- The tongue of a quarter-turn latch on a cabinet door. It turns behind the door frame and pulls the door onto its foam seal.
- Spindle: 7 mm square, 2.8 mm long, with an M5 screw in its end. It stands 25 mm inside the frame's edge.
- With the door shut, the cam's working face lies 0.1 mm behind the frame's inner face.
- The seal is 3 mm thick when free and 2 mm when shut, so the cam first meets a door standing 1 mm out.
- It must work for either direction of turn, and clear the frame when turned a quarter back.
- Occasional use, in oily air.
- 80 needed a year.

The cam has to catch a door that is still 1 mm out and draw it in. Both long edges of the working face are therefore ramped: 5 mm wide and 1.8 mm deep. The round end meets the frame first, 8.7 mm off the cam's centreline, where the ramp is 1.3 mm deep. The working face then stands 0.9 mm too far out, so the end passes the frame with 0.4 mm to spare, whichever way the latch turns. The frame climbs the rest of the ramp within 2.5° of turn, which is steep: press the door by hand while turning the latch.

It is a 50 × 20 mm strip with round ends, laser-cut from 3.04 mm S235, with the ramps milled and 8 µm of zinc on top. At the ramped edge 1.24 mm of steel remains.

The tip reaches 40 mm from the spindle, so it grips 15 mm behind the frame. Turned back, only its half width of 10 mm points at the frame, which is 25 mm away.

The hole is 7.2 mm square, an easy fit on the spindle. Being thicker than the square is long, the cam is clamped by the screw and does not rattle.

CAD program (OpenSCAD, mm):

```openscad
// Latch cam.

$fn = 96;

T3 = 3.04;
CAM_W = 20;
CAM_RAMP = [5, 1.8];
CAM_L = 50;
BORE = 7.2;  // square hole, across flats
eps = 0.01;

edge = CAM_W / 2;
run = CAM_RAMP[0];
drop = CAM_RAMP[1];

module slot(length, width) {
    hull()
        for (side = [-1, 1])
            translate([side * (length - width) / 2, 0])
                circle(d = width);
}

// The wedge above one ramp, its slope carried on past the faces it opens
module ramp_cut(side) {
    rotate([90, 0, 90])
        linear_extrude(height = 2 * CAM_L, center = true)
            polygon([
                [side * (edge + eps), T3 - drop - eps * drop / run],
                [side * (edge + eps), T3 + eps],
                [side * (edge - run - eps * run / drop), T3 + eps]
            ]);
}

difference() {
    linear_extrude(height = T3)
        difference() {
            translate([15, 0])
                slot(CAM_L, CAM_W);
            square(BORE, center = true);
        }
    for (side = [-1, 1])
        ramp_cut(side);
}
```
